On a toy's ratchet, a wooden pawl 2.5 mm thick swings on a rod 31.3 mm above a 2 mm axle. The ratchet is 30 mm across and 2 mm thick. This part is fixed to the back of the pawl and keeps its nose in line with the teeth, together with a plate on the front. A collar on the axle, 6.2 mm across and 0.5 mm behind this part, holds it there, which keeps the pawl upright and the ratchet on its hub. It must also limit the lift: passing a tooth takes 5°, but at 16° the front plate leaves the ratchet, and the pawl could then perch on its side or flip over when a child turns the toy upside down. From the rod, forward and down, the fixings lie at (17.5, 14.5) and (22, 24), with a flat key 4 × 2.5 mm at (22, 34), rising forward at 30°. The load is little more than the pawl's own weight. We need 40,000 a year.

The axle is always there, so it can serve as the stop. This cheek, laser-cut from 2.5 mm plywood, reaches over the teeth and runs on as a tongue round the axle.

The tongue has a curved slot centred on the pawl's rod, at 31.3 mm radius. Its end meets the axle at 10° of lift: twice what a tooth needs, and 6° before the front plate would leave. The other end stays clear, so the nose always reaches the root of a tooth.

The slot is 3.2 mm wide for a 2 mm axle. That leaves 0.6 mm on each side, so play in the rods can't make it drag and hold the pawl up. Some 3 mm of wood surrounds its end, ample for so small a load. The 6.2 mm collar overlaps the slot's edges by 1.5 mm on each side, so it bears on the tongue and can't slip into the slot.

The fixing holes are 1.8 mm, because the screws come through from the front and bite here. The key's slot has 0.2 mm of play.

The part in CadQuery (millimetres):

```python
"""Pawl back cheek. Its tongue reaches round the axle. The slot's end stops the lift while both cheeks still lie over the teeth, so the pawl
falls back in however the toy was held. A collar behind the tongue keeps the pawl upright and the ratchet on its hub."""

from math import cos, degrees, radians, sin
import cadquery as cq

PLY = 2.5
SLOT_PLAY, SLOT_BOW = 0.2, 0.5  # round a tab, and the arch at each end of its slot
PILOT = 1.8
ROD_D = 2
PAWL_DROP = 31.3  # from each pawl rod down to its axle
PAWL_BACK = [(17, -8), (22.5, -14.5), (26.5, -23.5), (28, -32), (28, -36.5)]
PAWL_HEEL = [(22.5, -40), (13, -42)]
PAWL_THROAT = [(10.5, -15.5), (8.5, -9.5)]
TONGUE = [(9.5, -15), (8, -19), (4, -23), (-2, -25.5), (-7, -27), (-9.5, -31), (-7, -35), (-1, -36), (6, -38)]  # round the axle
TONGUE_SLOT = 3.2  # it clears the axle at both sides, whatever the play in the rods
PAWL_SCREWS = [(17.5, -14.5), (22, -24)]
PEG_AT, PEG_SLOPE, PEG_WIDTH = (22, -34), 30, 4
PAWL_RANGE = (-1, 10)  # degrees of lift, from the root of a tooth to the slot's end: a tooth passes at 5, the front cheek leaves at 16


def bowed_slot(plane, length, width=PLY + SLOT_PLAY):
    """Its straight sides lie along x, and its ends are arched."""
    x, y = length / 2, width / 2
    return (
        plane.moveTo(-x, -y)
        .lineTo(x, -y)
        .threePointArc((x + SLOT_BOW, 0), (x, y))
        .lineTo(-x, y)
        .threePointArc((-x - SLOT_BOW, 0), (-x, -y))
        .close()
    )


def pawl_fastenings(screw_hole, peg_width):
    """The two screw holes and the peg's slot of one layer."""
    screws = cq.Workplane("XY").pushPoints(PAWL_SCREWS).circle(screw_hole / 2).extrude(PLY, both=True)
    peg_plane = cq.Workplane("XY").transformed(offset=(*PEG_AT, 0), rotate=(0, 0, PEG_SLOPE))
    peg = bowed_slot(peg_plane, peg_width + SLOT_PLAY).extrude(PLY, both=True)
    return screws.union(peg)


def cheek_plate(screw_hole, lip):
    """One on each side of the pawl: they reach over the teeth and keep the nose in line with them."""
    return (
        cq.Workplane("XY")
        .moveTo(*PAWL_THROAT[-1])
        .lineTo(*PAWL_BACK[0])
        .spline(PAWL_BACK[1:], includeCurrent=True)
        .threePointArc(*PAWL_HEEL)
        .spline([*reversed(lip), PAWL_THROAT[-1]], includeCurrent=True)
        .close()
        .extrude(PLY / 2, both=True)
        .cut(pawl_fastenings(screw_hole, PEG_WIDTH))
    )


def polar(radius, angle):
    return radius * cos(radians(angle)), radius * sin(radians(angle))


plate = cheek_plate(PILOT, TONGUE)
fall, lift = PAWL_RANGE
spare = degrees((TONGUE_SLOT - ROD_D) / 2 / PAWL_DROP)  # degrees that the axle runs into the round end at full lift; the other end stays clear
start, end = spare - lift - 90, -fall - 90
middle = (start + end) / 2
inner, outer = PAWL_DROP - TONGUE_SLOT / 2, PAWL_DROP + TONGUE_SLOT / 2
way = (
    cq.Workplane("XY")
    .moveTo(*polar(outer, start))
    .threePointArc(polar(outer, middle), polar(outer, end))
    .tangentArcPoint(polar(inner, end), relative=False)
    .threePointArc(polar(inner, middle), polar(inner, start))
    .tangentArcPoint(polar(outer, start), relative=False)
    .close()
    .extrude(PLY, both=True)
)

result = plate.cut(way)
```
